- Job: a lute's thick string taps this part as it swings, which adds a buzz. The player moves it in or out by a screw.
- Datum: the neck's playing face.
- Guide: a brass case, 5.4 mm across the string and 8.4 mm along it inside, corners 1.4 mm, with its floor 8.5 mm below the face.
- String: 0.85 mm thick, its underside 0.58 mm above the face at the case's middle. The gap as set is 0.03 mm.
- Screw: M3, coming from behind and fixed lengthwise; its end stands 3.5 mm below the face.
- Spring: 4.6 mm outside, round the screw, pushing outward with 4.5 N.
- Sinking by 1 mm must silence the buzz.
- Quantity: 300 a year.

Brass, milled and blackened, 5.34 × 8.34 mm: 0.03 mm of play a side lets it slide without rattling much. The top is an arc of 10 mm radius, so the string grazes one line across the block and not an edge.

The height of 8 mm comes from the travel. With the crest 0.55 mm above the face, the underside lies 7.45 mm below it. That leaves 1.05 mm down to the floor, enough to silence the string.

As set, the screw reaches 3.95 mm into the block. Fully sunk it reaches 5.0 mm, so the thread is 5.5 mm deep. The tapping hole ends 1.75 mm under the crest, and the top stays closed. The spring bears on the flat underside round the thread.

The model, in CadQuery:

```python
"""Buzz block. The open thick string grazes its crest.

The underside is z = 0 and the crest points up; y runs along the string.
As set, the neck's playing face is at z = 7.45.
"""

import cadquery as cq

CASE = (7, 10)
CASE_WALL = 0.8
CASE_R = 2.2
BLOCK_H = 8
BLOCK_PLAY = 0.06
CREST_R = 10
SCREW_D = 3
SCREW_PITCH = 0.5
TAPPED = 5.5
BLOCK = [size - 2 * CASE_WALL - BLOCK_PLAY for size in CASE]

crest = (
    cq.Workplane("YZ", origin=(0, 0, BLOCK_H - CREST_R))
    .circle(CREST_R)
    .extrude(CASE[0] / 2, both=True)
)
thread = cq.Workplane("XY").circle(SCREW_D / 2).extrude(TAPPED)  # M3
pilot = (
    cq.Workplane("XY")
    .circle((SCREW_D - SCREW_PITCH) / 2)
    .extrude(TAPPED + 1.5 * SCREW_PITCH)
)

result = (
    cq.Workplane("XY")
    .box(*BLOCK, BLOCK_H, centered=(True, True, False))
    .edges("|Z")
    .fillet(CASE_R - CASE_WALL)
    .intersect(crest)
    .cut(thread)
    .cut(pilot)
)
```
